Needed: 300,000 a year of the gear that takes a small motor's motion to the next stage of a vacuum robot's brush drive, in grease, on a fixed 1.5 mm steel pin. Heights count from the motor's face: a brass pinion of 10 teeth, module 0.4, shifted out by 0.3, spans 1.7 to 4.5 mm at 9.57 mm from the pin and drives it at 3.8 : 1; it drives a nylon wheel of 31 teeth, module 0.5, shifted in by 0.3, which spans 4.6 to 6.9 mm at 10.22 mm, at 3.1 : 1. A 3.4 mm post round the pin ends at 2.75 mm, the case's floor lies at 1.4 mm, a seat above starts at 9.45 mm, and a stall puts 22 mN m through the gear.

Acetal suits both partners, brass below and nylon above, and moulding gives both sets of teeth in one piece: 38 at module 0.4, with a face of 1.8 mm, and 10 at module 0.5. At stall the small teeth carry 22 / 2.5 = 8.8 N, about 8.8 / (2.3 x 0.5 x 0.3) = 26 MPa.

The 1.6 mm bore has 0.1 mm of play, so length keeps the gear upright. The hub runs on past the pinion to the upper seat and makes the bore 6.4 mm long, which limits rocking to about 0.9 degrees. Each end floats 0.15 mm.

The wheel's underside sits at 2.0 mm, below the post's top, so a pocket round the bore lets the post in. The web is dished from both sides and is 1.1 mm thick, close to the 1.2 mm rim, so that both cool alike. The lower dish sinks the three gate marks 0.35 mm, where nothing rubs.

The model, in build123d:

```python
"""First gear. Its z = 0 is the wheel's underside, 2 mm above the motor's face, and Z points away from the motor, toward the brush; only FIRST_Z and HUB_TOP count from the motor's face."""

from collections import namedtuple
from math import acos, cos, pi, radians, sin, tan
from build123d import *

LEAD_IN, BREAK, INSIDE_R = 0.3, 0.2, 0.3  # at the mouth of a bore, on small edges, in hidden corners
Stage = namedtuple("Stage", "module pinion wheel face")
FIRST = Stage(0.4, 10, 38, 1.8)
SECOND = Stage(0.5, 10, 31, 2.3)
PRESSURE_ANGLE = 20
SHIFT = 0.3  # pinions out, wheels in, in modules
PINION_THINNING, WHEEL_THINNING = 0.02, 0.08  # together the backlash of a mesh
LEVEL_GAP = 0.8  # between one wheel and the next; end float and rocking take 0.6 of it at most
OVERRUN = 0.2  # of a pinion past its wheel
FIRST_Z = 2  # underside of the first wheel
GEAR_BORE, HUB_D = 1.6, 3.4
FIRST_HUB_Z = 0.9
HUB_TOP = 9.3  # the hub runs up to the seat above, so that the gear is guided over four times its pin's diameter
FIRST_HUB_H = HUB_TOP - FIRST_Z
HUB_ROOM = 0.5  # round the post that reaches into the first gear
RIM_T, WEB_T = 1.2, 1.1


def rising(sketch, z):
    """The sketch's faces at that height, looking toward the brush."""
    return [f if f.normal_at().Z > 0 else -f for f in sketch.moved(Pos(0, 0, z)).faces()]


def half_section(*points):
    """A profile of (radius, z) points, to be turned about Z; a third number rounds that corner."""
    with BuildSketch(Plane.XZ) as sketch:
        with BuildLine():
            Polyline([p[:2] for p in points], close=True)
        make_face()
        for r, z, radius in (p for p in points if len(p) == 3):
            fillet(sketch.vertices().sort_by_distance((r, z, 0))[0], radius)
    return sketch.sketch


def tip_radius(module, teeth, shift):
    return module * (teeth / 2 + 1 + shift)


def root_radius(module, teeth, shift):
    return module * (teeth / 2 - 1.25 + shift)


def tooth_gaps(module, teeth, shift, thinning):
    """The gaps of an involute spur gear with rounded roots; one tooth lies on X."""
    alpha = radians(PRESSURE_ANGLE)
    pitch, root = module * teeth / 2, root_radius(module, teeth, shift)
    base, foot, top = pitch * cos(alpha), root + module / 4, tip_radius(module, teeth, shift) + module / 10
    half_tooth = (module * (pi / 2 + 2 * shift * tan(alpha)) - thinning) / (2 * pitch) + tan(alpha) - alpha

    def flank(r, side):
        roll = acos(min(base / r, 1))
        turn = side * (pi / teeth - half_tooth + tan(roll) - roll)
        return r * cos(turn), r * sin(turn)

    start = max(base, foot)
    radii = [start + (top - start) * (k / 5) ** 1.5 for k in range(6)]
    with BuildSketch() as gap:
        with BuildLine():
            ThreePointArc(flank(foot, -1), (root, 0), flank(foot, 1))
            for side in (-1, 1):
                if base > foot:
                    Line(flank(foot, side), flank(base, side))
                Spline([flank(r, side) for r in radii])
            ThreePointArc(flank(top, -1), (top, 0), flank(top, 1))
        make_face()
    with BuildSketch() as gaps:
        with PolarLocations(0, teeth, start_angle=180 / teeth):
            add(gap.sketch)
    return gaps.sketch


def pinion_gaps(stage):
    return tooth_gaps(stage.module, stage.pinion, SHIFT, PINION_THINNING)


def wheel_gaps(stage):
    return tooth_gaps(stage.module, stage.wheel, -SHIFT, WHEEL_THINNING)


def seat(diameter, z_floor, z_mouth, lead=LEAD_IN, slope=0):
    """The room of a bore with a lead-in at its mouth."""
    way, r = (1 if z_mouth > z_floor else -1), diameter / 2
    r_mouth = r + slope * abs(z_mouth - z_floor)
    with BuildPart() as part:
        revolve(half_section((0, z_floor), (r, z_floor), (r_mouth, z_mouth - way * lead), (r_mouth + lead * tan(radians(30)), z_mouth), (0, z_mouth)), Axis.Z)
    return part.part


def compound_height(driven, driving):
    return driven.face + LEVEL_GAP + driving.face + OVERRUN


def rim_radius(stage):
    """Inside of a wheel's rim."""
    return root_radius(stage.module, stage.wheel, -SHIFT) - RIM_T


def compound_gear(driven, driving, hub_z, hub_h, underside, between, topside):
    """The wheel of one stage with the pinion of the next on top. The three runs of profile lie inside the wheel's rim, between wheel and pinion, and inside the pinion."""
    wheel_tip, pinion_tip = tip_radius(driven.module, driven.wheel, -SHIFT), tip_radius(driving.module, driving.pinion, SHIFT)
    hub, top = HUB_D / 2, compound_height(driven, driving)
    with BuildPart() as gear:
        revolve(half_section((0, hub_z), *underside, (wheel_tip - BREAK, 0), (wheel_tip, BREAK), (wheel_tip, driven.face), *between,
                             (pinion_tip, driven.face), (pinion_tip, top - BREAK), (pinion_tip - BREAK, top), *topside, (hub, hub_h), (0, hub_h)), Axis.Z)
        extrude(rising(wheel_gaps(driven), 0), driven.face, mode=Mode.SUBTRACT)
        extrude(rising(pinion_gaps(driving), driven.face), top, mode=Mode.SUBTRACT)
        add(seat(GEAR_BORE, hub_h, hub_z), mode=Mode.SUBTRACT)
    return gear.part


hub, rim, inner = HUB_D / 2, rim_radius(FIRST), tip_radius(SECOND.module, SECOND.pinion, SHIFT) + HUB_ROOM
web_z, web_top = (FIRST.face - WEB_T) / 2, (FIRST.face + WEB_T) / 2

result = compound_gear(FIRST, SECOND, FIRST_HUB_Z, FIRST_HUB_H,
                     underside=[(hub + HUB_ROOM, FIRST_HUB_Z, INSIDE_R), (hub + HUB_ROOM, web_z), (rim, web_z, INSIDE_R), (rim, 0)],
                     between=[(rim, FIRST.face), (rim, web_top, INSIDE_R), (inner, web_top, INSIDE_R), (inner, FIRST.face)],
                     topside=[(hub, compound_height(FIRST, SECOND), BREAK)])
```
